We need the fixed half of a robot's swivel stop, 60 a year. It stands upright in the cast-iron base, 130 mm from the swivel axis. Take the machined top of its boss as zero. The boss is 36 mm wide radially and 70 mm along the arc, with about 60 mm of iron below zero. The turret above has a groove whose mouth is at +28 mm and whose ceiling is at +50 mm. A bought urethane sleeve, 28 mm outside, 22.1 mm inside and 18 mm long, must sit on the post inside that groove and meet the groove's ends. The swivel drive can push with 780 N m. In a runaway the stop has to take about 190 J once. It may be spoilt by that, but it must not break off or ruin the base, and it must be replaceable.

A plain pin does this job, turned from S355 bar and blackened. Its 22 mm diameter fits the sleeve. It stands 48 mm proud, 2 mm short of the groove's ceiling. The sleeve is glued on flush with the pin's top, where it covers +30 to +48 mm. Left loose, it would slide down the plain pin to the boss, out of the groove.

The drive pushes with 780 / 0.13 = 6,000 N at about 39 mm above the boss. That is 234 N m, or 224 MPa in the pin, below yield. A runaway goes past yield: the pin bends at about 610 N m, so 190 J takes roughly 0.3 rad. That is why the steel is ductile and not hardened.

44 mm of its 92 mm length sits in the boss, twice the diameter, to spread the load in the iron. The diameter is 21.98 mm, a slip fit with 0.02 mm for retaining compound in a 22 mm bore, so it needs no thread or shoulder. Both ends have a 1 mm chamfer to lead into bore and sleeve.

The part in build123d (millimetres):

```python
"""Stop post."""

from collections import namedtuple
from build123d import *

Turned = namedtuple("Turned", "start outside inside", defaults=[()])  # steps are (diameter, up to z) or (diameter, up to z, end diameter)
CLEARANCE = {3: 3.4, 4: 4.5, 5: 5.5, 6: 6.6, 8: 9, 10: 11, 12: 13.5, 16: 18}
BONDED = 0.02  # play of a seat that takes retaining compound
STOP_POST = Turned(-44, [(22 - BONDED, 48)])
DOWN = (Align.CENTER, Align.CENTER, Align.MAX)
CUT = Mode.SUBTRACT


def lift(z):
    return Pos(0, 0, z)


def seats(screws, at):
    return [at * Pos(x, y) for x, y in screws.points]


def bore(at, d, depth):
    """A hole from that place (or those places) into the face."""
    with Locations(*(at if isinstance(at, list) else [at])):
        Cylinder(d / 2, depth, align=DOWN, mode=CUT)


def clear(screws, at, depth):
    bore(seats(screws, at), CLEARANCE[screws.m], depth)


def revolved(corners, at=Pos(), mode=Mode.ADD):
    """A body of revolution about z from (r, z) or (r, z, corner radius)."""
    with BuildSketch(Plane(at * Plane.XZ.location)) as half:
        Polygon(*[c[:2] for c in corners], align=None)
        for r, z, corner in (c for c in corners if len(c) > 2):
            fillet(half.vertices().sort_by_distance((r, z, 0))[0], corner)
    revolve(half.sketch, Axis(at.position, Plane(at).z_dir), mode=mode)


def outline_of(steps, edge):
    """Half the section of a stepped round body, with a lead-in chamfer on each square outside corner."""
    def run(rows):
        points, z = [], steps.start
        for d, to, *end in rows:
            points += [(d / 2, z), ((end[0] if end else d) / 2, to)]
            z = to
        return points
    outside = run(steps.outside)
    loop = outside + (run(steps.inside) or [(0, steps.start), (0, outside[-1][1])])[::-1]
    loop = [Vector(p) for k, p in enumerate(loop) if p != loop[k - 1]]
    corners = []
    for a, b, c in zip(loop[-1:] + loop, loop, loop[1:] + loop[:1]):
        u, v = b - a, c - b
        broken = edge and b.X > 0 and u.normalized().cross(v.normalized()).Z > 0.99 and min(u.length, v.length) > 2.4 * edge
        corners += [b - u.normalized() * edge, b + v.normalized() * edge] if broken else [b]
    return [(p.X, p.Y) for p in corners]


def turned(steps, edge=0.5, at=Pos(), mode=Mode.ADD):
    revolved(outline_of(steps, edge), at, mode)


steps = STOP_POST
screws = None
edge = 1

with BuildPart() as piece:
    turned(steps, edge)
    if screws:
        clear(screws, lift(steps.outside[-1][1]), steps.outside[-1][1] - steps.start)

result = piece.part
```
